Cross-beam for a bench robot, guiding a 6.4 kg carriage between columns 440 mm apart. From mid-length, belt line and motor flange; x right, y up, z forward:

- Columns: M4 at y ±43.5, z 21.5 and −12; 4 mm dowels at y ±43, z −64.5.
- Two 12 mm rails, 402 long: y ±25.5, seats z 16, M3 every 25.
- Motor behind, x 177: 56.4 square, 56 long, pilot 38.1, M4 on 47.14 square.
- Idler and tensioner, floor z 5: M3 at x −177, y ±15; x −204.5, y ±13.
- Buffers: M5 at x ±210, y −25.5.
- Home fork: M3 at x −215, y 26 and 34, z 16; lead runs rearward.
- Back sheet: M3 at x 0, ±200, y ±46.
- Cable chain on top: M3 at x −124, z −38.5 and −56.5; 18 mm hole at x −147, z −47.5; clear screw heads reaching y 52.8.

Room: z −70 to 37, but the carriage's plate sweeps from z 29 within y ±43.5 (its shoulder from z 27.5, at y −39 to −41), and from z 32 beyond. 600 yearly.

Rails, belt and motor all lie along one line, so one extruded section of 6063-T6 can hold them. In front is a trough for the belt with a 5 mm floor and a rail seat on each side. Behind the floor, 4 mm walls enclose the motor: 68.5 mm deep for its 56 mm, with room for leads.

Those walls, 78.5 mm long and 96 mm apart, give 1.4 million mm⁴. The carriage's 63 N at mid-span sags the beam by 63 x 440³ / (48 x 70,000 x 1.4 million) = 0.001 mm.

An extruded face is not true enough for rails, so the seats are milled. One rail lies against a shoulder 1.5 mm high; the other follows it. The shoulder's side keeps that rail straight, so it is milled too, in the same set-up. Stock on the seats alone would leave nothing there to mill, so the die's section, `beam_section(0.4)`, has 0.4 mm more on the seats and on that side. Beads inside the section take the end screws and dowels.

A 3 mm land on top lifts the chain just over the column's screw heads. A notch in the floor's left end passes the fork's lead to the rear.

CAD program (CadQuery, mm):

```python
"""Beam."""

import math
import cadquery as cq

BASE_W = 440
BEAM_H = 100
DOWEL_D, DOWEL_L, DOWEL_FIT, DOWEL_ROOM, DOWEL_LEAD = 4, 10, 0.02, 1, 0.3  # ISO 2338, in blind holes at each joint that sets an axis
DOWEL_DEEP = DOWEL_L / 2 + DOWEL_ROOM
MOTOR_P = 47.14
MOTOR_PILOT = 38.1
FLOOR_T = 5
TROUGH_IN = 19.3
TROUGH_OUT = 30
SHELF_UNDER = 10
SHELF_Z = 16
SHOULDER_W, SHOULDER_H = 2, 1.5  # for the reference rail
RAIL_OFF = 25.5
END_BOSS, END_PORT = (40, 47.5, 26), (43.5, 21.5)  # bead beside each rail: from, to, top; the screw in its end
BRACKET_SCREWS = 30
TAKE_UP = 2.5
EAR_OUT = 21
TENSION_T = 8
TENSION_SCREWS = 26
BUFFER_D = 18
BUFFER_H = 6
BUFFER_SCREW_L = 30
SENSOR_GAP, SENSOR_SCREWS, SENSOR_SCREW_X = 4, 8, 10  # fork beyond the rail's end; its screws behind its front face
FLAG_VANE = 4.5
HARNESS_HOLE = 18

GUIDE_L, GUIDE_HOLES, GUIDE_PITCH, GUIDE_W = 402, 16, 25, 12  # MGN12C
GUIDE_TOTAL = 13  # over the block
MOTOR_X, IDLER_X = 177, -177

X_FLANGE_Y = 491.5
BEAM_LIP, BEAM_LIP_T = 30.5, 5
BEAM_BACK, BEAM_WALL, BEAM_REAR_PORT, BEAM_BEAD = -68.5, 4, -12, 8
BEAM_DOWEL, BEAM_DOWEL_BEAD = 43, 12
BEAM_LAND = 3  # under the chain, which at the far right passes over the screws of the column's cap
BEAM_NOTCH, BEAM_NOTCH_Y = (10, 16, 5.5), 11  # for the fork's lead and plug
BACK_SCREW_PITCH = 200
LINK_W = 38
CHAIN_X = -108
CHAIN_Y = 539
CHAIN_SCREW_X = 16
CHAIN_SCREWS = 18
CHAIN_DROP_X = -147
THREAD_PITCH = {3: 0.5, 4: 0.7, 5: 0.8}
BOTH = (-1, 1)


def mirrored(half):
    """The corners of one half, and of its image in the y axis."""
    return [*half, *[(-x, y) for x, y in half[::-1]]]


def tapped(at, size, depth):
    """Blind threads at the points of a workplane, with the core drilled three pitches deeper."""
    pitch = THREAD_PITCH[size]
    thread = at.circle(size / 2).extrude(depth)
    core = at.circle((size - pitch) / 2).extrude(depth + math.copysign(3 * pitch, depth))
    return thread.union(core)


# The beam's section: its outer corners round the belt trough and rail seats
half = BEAM_H / 2
inner, boss = half - BEAM_WALL, END_PORT[0] - BEAM_BEAD / 2
before, behind = BEAM_REAR_PORT + BEAM_BEAD / 2, BEAM_REAR_PORT - BEAM_BEAD / 2
corners = mirrored([
    (TROUGH_OUT, 0), (TROUGH_OUT, SHELF_UNDER),
    (inner, SHELF_UNDER), (inner, before), (boss, before), (boss, behind), (inner, behind),
    (inner, BEAM_BACK + BEAM_BEAD), (half - BEAM_DOWEL_BEAD, BEAM_BACK + BEAM_BEAD),
    (half - BEAM_DOWEL_BEAD, BEAM_BACK), (half, BEAM_BACK),
    (half, BEAM_LIP), (half - BEAM_LIP_T, BEAM_LIP), (half - BEAM_LIP_T, END_BOSS[2]),
    (END_BOSS[0], END_BOSS[2]), (END_BOSS[0], SHELF_Z), (TROUGH_IN, SHELF_Z), (TROUGH_IN, FLOOR_T),
])
beam = (
    cq.Workplane("YZ", origin=(-BASE_W / 2, 0, 0))
    .polyline(corners).close()
    .extrude(BASE_W)
    .edges("|X").edges(">Z").edges("<Y or >Y").fillet(1)
)

# the reference rail lies against its milled side
edge = RAIL_OFF + GUIDE_W / 2
shoulder = (
    cq.Workplane("XY")
    .box(BASE_W, SHOULDER_W, SHOULDER_H, centered=(True, False, False))
    .translate((0, -edge - SHOULDER_W, SHELF_Z))
)

chain_z = X_FLANGE_Y - CHAIN_Y
land = (
    cq.Workplane("XY")
    .box(BASE_W, BEAM_LAND, chain_z + LINK_W / 2 + 1 - BEAM_BACK, centered=(True, False, False))
    .translate((0, half, BEAM_BACK))
)

deep, wide, r = BEAM_NOTCH
notch = (
    cq.Workplane("XY")
    .box(2 * deep, wide, FLOOR_T, centered=(True, True, False))
    .edges("|Z").fillet(r)
    .translate((-BASE_W / 2, BEAM_NOTCH_Y, 0))
)
beam = beam.union(shoulder).union(land).cut(notch)

# What the drive parts need in an axis body
seat = cq.Workplane("XY", origin=(0, 0, SHELF_Z))
rails = tapped(seat.rarray(GUIDE_PITCH, 2 * RAIL_OFF, GUIDE_HOLES, 2), 3, -5.5)
buffers = tapped(
    seat.pushPoints([(side * (GUIDE_L + BUFFER_D) / 2, -RAIL_OFF) for side in BOTH]),
    5, -(BUFFER_SCREW_L - BUFFER_H - GUIDE_TOTAL + 1.2),
)
sensor_x = -(GUIDE_L / 2 + SENSOR_GAP)
sensor = tapped(
    cq.Workplane("XY", origin=(sensor_x - SENSOR_SCREW_X, RAIL_OFF + FLAG_VANE, SHELF_Z))
    .rarray(1, SENSOR_SCREWS, 1, 2),
    3, -7,
)
tension_x = IDLER_X - EAR_OUT - TAKE_UP - TENSION_T / 2
idler = (
    cq.Workplane("XY")
    .pushPoints([(IDLER_X, side * BRACKET_SCREWS / 2) for side in BOTH])
    .pushPoints([(IDLER_X, side * BRACKET_SCREWS / 2) for side in BOTH]
                + [(tension_x, side * TENSION_SCREWS / 2) for side in BOTH])
    .circle(3 / 2).extrude(FLOOR_T)
)
motor_pilot = cq.Workplane("XY", origin=(MOTOR_X, 0, 0)).circle((MOTOR_PILOT + 0.1) / 2).extrude(FLOOR_T)
motor = tapped(cq.Workplane("XY", origin=(MOTOR_X, 0, 0)).rarray(MOTOR_P, MOTOR_P, 2, 2), 4, 8)
beam = beam.cut(rails).cut(buffers).cut(sensor).cut(idler).cut(motor_pilot).cut(motor)

# Column screws and dowels in both ends
for side in BOTH:
    end = cq.Workplane(cq.Plane(origin=(side * BASE_W / 2, 0, 0), xDir=(0, side, 0), normal=(side, 0, 0)))
    column_screws = end.pushPoints([(y * END_PORT[0], z) for y in BOTH for z in (END_PORT[1], BEAM_REAR_PORT)])
    beam = (
        beam.cut(tapped(column_screws, 4, -10.5))
        .copyWorkplane(end)
        .pushPoints([(y * BEAM_DOWEL, BEAM_BACK + BEAM_BEAD / 2) for y in BOTH])
        .cskHole(DOWEL_D + DOWEL_FIT, DOWEL_D + 2 * DOWEL_LEAD, 90, depth=DOWEL_DEEP)
    )

back_screws = tapped(
    cq.Workplane("XY", origin=(0, 0, BEAM_BACK)).rarray(BACK_SCREW_PITCH, BEAM_H - BEAM_BEAD, 3, 2),
    3, 5.5,
)
chain_screws = (
    cq.Workplane("XZ", origin=(CHAIN_X - CHAIN_SCREW_X, half + BEAM_LAND, chain_z))
    .rarray(1, CHAIN_SCREWS, 1, 2)
    .circle(3 / 2).extrude(BEAM_WALL + BEAM_LAND)
)
harness = (
    cq.Workplane("XZ", origin=(CHAIN_DROP_X, half + BEAM_LAND, chain_z))
    .circle(HARNESS_HOLE / 2).extrude(BEAM_WALL + BEAM_LAND)
)

result = beam.cut(back_screws).cut(chain_screws).cut(harness)
```
